- Holds down a pump's fill cover. A central M16 screw pushes on the cover while the bar pulls up under two fixed bolts.
- Datum: the casing's top face, on the screw's axis.
- The bolts stand 78 mm to each side, with 16 mm shanks and 24 mm square heads whose undersides are 50.6 mm up.
- The cover's top is 14.8 mm up.
- Once the screw is slack, the bar must come off without touching the bolts, yet not swing free by accident. The screw tightens clockwise.
- A pipe flange lies 89 mm from the axis, square to the line of the bolts.
- Screw force: up to 7 kN.
- Outdoors, knocked about; 1,000 a year.

Hooked ends let the bar turn out from under the bolt heads. Each hook is an 18.5 mm curved slot on the 78 mm radius. The slots open on the clockwise side, so tightening the screw drives the bolts into their closed ends.

The bar is 20 mm thick, so a slack bar can sink 15.8 mm before it meets the cover. Small 3 mm lips on top catch the bolt heads until it has sunk, which stops it swinging free.

Each bolt takes 3.5 kN. At the boss's edge that is 3,500 × 0.062 = 217 N m on a 48 by 20 mm section, or 68 MPa before counting the rib. Ductile iron carries this and stands knocks.

It is sand cast on its flat back. Only the 32 mm boss is machined: faced, drilled and tapped through its 39 mm height.

The slots are wide enough to leave as cast. Sand casting can put a slot's wall about 1 mm out, and at 18.5 mm they clear the 16 mm shanks by 1.25 mm a side. Slots of 17 mm would leave only 0.5 mm, so some bars would not go over their bolts.

The model, in FreeCAD:

```python
"""Clamp bar. z = 0 is its underside, 30.6 mm above the casing's top face when clamped."""

from math import radians, tan

import FreeCAD as App
import Part
from FreeCAD import Vector

M16_D = 16
DRAFT = 1
BLEND = 3
SLOPE = tan(radians(DRAFT))
CLAMP_SPAN = 156
BAR_T = 20
BAR_W = 48
HOOK_R = 28
HOOK_SLOT = 18.5  # as cast, 1.25 mm clear of the bolt's shank on each side
BAR_BOSS_D = 32
BAR_H = 39
BAR_RIB_L = 47
BAR_RIB_W = 9
HOOK_LIP_AT, HOOK_LIP_D, HOOK_LIP_H = (18, 91), 9, 3

ORIGIN = Vector(0, 0, 0)
Z = Vector(0, 0, 1)


def boss(d, length, top):
    """A drafted boss whose top lies at the given place."""
    x, y, z = top
    return Part.makeCone(d / 2 + length * SLOPE, d / 2, length, Vector(x, y, z - length))


def both_ends(body):
    """A body and its copy at the other end of the bar."""
    return body.fuse(body.rotated(ORIGIN, Z, 180))


def polygon(points):
    """A closed wire through the given points."""
    return Part.makePolygon([Vector(*p) for p in points + points[:1]])


def rectangle(length_x, length_y, z):
    """A rectangular wire centred on the z axis."""
    x, y = length_x / 2, length_y / 2
    return polygon([(-x, -y, z), (x, -y, z), (x, y, z), (-x, y, z)])


def hook_slot():
    """The drafted slot of one hook: an arc about the bar's centre with a round end."""
    reach, r = CLAMP_SPAN / 2, HOOK_SLOT / 2
    r_top = r + BAR_T * SLOPE
    profile = polygon(
        [
            (0, reach - r, 0),
            (0, reach + r, 0),
            (0, reach + r_top, BAR_T),
            (0, reach - r_top, BAR_T),
        ]
    )
    arc = Part.Face(profile).revolve(ORIGIN, -Z, 30)
    centre = Vector(0, reach, 0)
    end = Part.makeCone(r, r_top, BAR_T, centre, Z, 180).rotated(centre, Z, 90)
    return arc.fuse(end)


def clamp_bar_casting():
    reach = CLAMP_SPAN / 2
    hook = boss(2 * (HOOK_R - BAR_T * SLOPE), BAR_T, (0, reach, BAR_T))
    w = BAR_W / 2
    w_top = w - BAR_T * SLOPE
    section = polygon(
        [(-w, -reach, 0), (w, -reach, 0), (w_top, -reach, BAR_T), (-w_top, -reach, BAR_T)]
    )
    bar = Part.Face(section).extrude(Vector(0, CLAMP_SPAN, 0))
    bar = bar.fuse(both_ends(hook)).removeSplitter()
    bar = bar.cut(both_ends(hook_slot()))  # the hooks open the way that tightening turns the bar
    # turned so that the seam of the boss and its blend runs into the rib
    middle = boss(BAR_BOSS_D, BAR_H - BAR_T / 2, (0, 0, BAR_H)).rotated(ORIGIN, Z, 90)
    bar = bar.fuse(middle).removeSplitter()
    # blend the foot of the boss into the bar
    foot = App.BoundBox(
        -BAR_BOSS_D, -BAR_BOSS_D, BAR_T - 1, BAR_BOSS_D, BAR_BOSS_D, BAR_T + 1
    )
    bar = bar.makeFillet(BLEND, [e for e in bar.Edges if foot.isInside(e.BoundBox)])
    rib = Part.makeLoft(
        [
            rectangle(BAR_RIB_W, 2 * BAR_RIB_L, BAR_T),
            rectangle(BAR_RIB_W - 2, BAR_BOSS_D - 2, BAR_H),
        ],
        True,
        True,
    )
    lip = boss(HOOK_LIP_D, HOOK_LIP_H, (*HOOK_LIP_AT, BAR_T + HOOK_LIP_H))
    return bar.fuse(rib).fuse(both_ends(lip)).removeSplitter()


result = clamp_bar_casting().cut(Part.makeCylinder(M16_D / 2, BAR_H))
Part.show(result)
```
